At each robot shoulder, a piece is needed between reducer and servo motor. It also closes the reducer's oil space.

Datum: the reducer's outer face, axis horizontal. A 284 mm rim, with an O-ring in a groove round it, stands 8 mm out of that face. Outside it, sixteen M12 screws on a 307 circle pass through this piece and the reducer's flange into the frame; their clamping holds the drive's 8.8 kN m peak. Gears sweep a radius of 104 up to 5 mm beyond the face.

The motor's face must lie at 84 mm. It has a 180 mm square flange with level sides, a 114.3 spigot, an O-ring round that in the flange's face, and four M12 screws on a 200 circle. Motor and brake weigh 27 kg and overhang by 280 mm.

Oil must be filled and drained here through G1/2 fittings up to 30 mm across, with the motor in place. Two per robot, 3,000 a year.

This is a stepped bell, wide at the reducer and narrow at the motor, with an oil chamber inside. At 3,000 a year ductile iron is sand-cast with the chamber in place, then turned and drilled; from solid, most of the metal would become chips.

The flange is 344 mm across and 27 thick, stiff enough to spread sixteen M12 screws over the reducer's flange. A 284 mm bore fits over the reducer's rim, and a 114.3 mm bore centres the motor, so the two share one axis.

The chamber ends 52 mm up and leaves a 32 mm roof. The M12 motor holes reach 28 mm with the drill's point, so they stay blind and cannot leak.

Two G1/2 ports open in the motor-side face, one straight above the axis and one straight below, 114 mm out. The lower one drains and the upper one fills or vents. A 30 mm fitting there still clears the motor's flange by 9 mm.

The part in CadQuery (millimetres):

```python
"""Motor adapter. The reducer's outer face is z = 0, z points to the motor, and y is up on the robot."""

import math
import cadquery as cq

PITCH = {12: 1.75, 20.955: 1.814}
TAP_DRILL = {12: 10.2, 20.955: 19}
CLEAR = {12: 13.5}
G_HALF = 20.955
REDUCER_SPIGOT = 284
RING_CIRCLE = 307
RING_SCREWS = 16
ADAPTER, ADAPTER_FLANGE, ADAPTER_HEIGHT, ADAPTER_BOSS, FILLER_RADIUS = 344, 27, 84, 280, 114
MOTOR_SPIGOT, MOTOR_CIRCLE, MOTOR_SCREW = 114.3, 200, 12


def turned(points):
    """A solid turned about z, from (radius, z) points."""
    return cq.Workplane("XZ").polyline(points).close().revolve(360, (0, 0), (0, 1))


def drilled(d, depth):
    r = d / 2
    return turned([(0, -depth - 0.6 * r), (r, -depth), (r, 1.5), (0, 1.5)]).val()


def tapped(d, depth):
    r, core = d / 2, TAP_DRILL[d] / 2
    deep = depth + math.ceil(3 * PITCH[d])
    return turned([(0, -deep - 0.6 * core), (core, -deep), (core, -depth), (r, -depth), (r, 1.5), (0, 1.5)]).val()


def rim(radius):
    return lambda e: e.geomType() == "CIRCLE" and abs(e.radius() - radius) < 1e-3


ADAPTER_ROOM = [(MOTOR_SPIGOT / 2, 52), (114, 52), (122, 9)]  # as cast
ADAPTER_SECTION = [
    (REDUCER_SPIGOT / 2, 9),
    (REDUCER_SPIGOT / 2, 1),
    (REDUCER_SPIGOT / 2 + 1, 0),
    (ADAPTER / 2 - 1, 0),
    (ADAPTER / 2, 1),
    (ADAPTER / 2, ADAPTER_FLANGE - 2),
    (ADAPTER / 2 - 2, ADAPTER_FLANGE),
    (ADAPTER_BOSS / 2, ADAPTER_FLANGE),
    (ADAPTER_BOSS / 2 - 5, ADAPTER_HEIGHT),
    (MOTOR_SPIGOT / 2 + 1, ADAPTER_HEIGHT),
    (MOTOR_SPIGOT / 2, ADAPTER_HEIGHT - 1),
    *ADAPTER_ROOM,
]
FILLERS = [(0, -FILLER_RADIUS), (0, FILLER_RADIUS)]

body = (
    turned(ADAPTER_SECTION)
    .edges().filter(rim(ADAPTER_BOSS / 2)).fillet(2)
    .edges().filter(rim(ADAPTER_BOSS / 2 - 5)).fillet(5)
    .edges().filter(rim(114)).fillet(10)
)

ring_holes = (
    cq.Workplane("XY", origin=(0, 0, -1))
    .polarArray(RING_CIRCLE / 2, 180 / RING_SCREWS, 360, RING_SCREWS)
    .circle(CLEAR[12] / 2)
    .extrude(ADAPTER_FLANGE + 2)
)

top = cq.Workplane("XY", origin=(0, 0, ADAPTER_HEIGHT))
motor_tap = tapped(MOTOR_SCREW, 19)
filler_tap = tapped(G_HALF, 18)
filler_drill = drilled(10, 46)

motor_holes = top.polarArray(MOTOR_CIRCLE / 2, 45, 360, 4).eachpoint(lambda loc: motor_tap.moved(loc), True)
filler_holes = top.pushPoints(FILLERS).eachpoint(lambda loc: filler_tap.moved(loc), True)
filler_passages = top.pushPoints([(x, y * 0.97) for x, y in FILLERS]).eachpoint(lambda loc: filler_drill.moved(loc), True)

result = body.cut(ring_holes).cut(motor_holes).cut(filler_holes).cut(filler_passages)
```
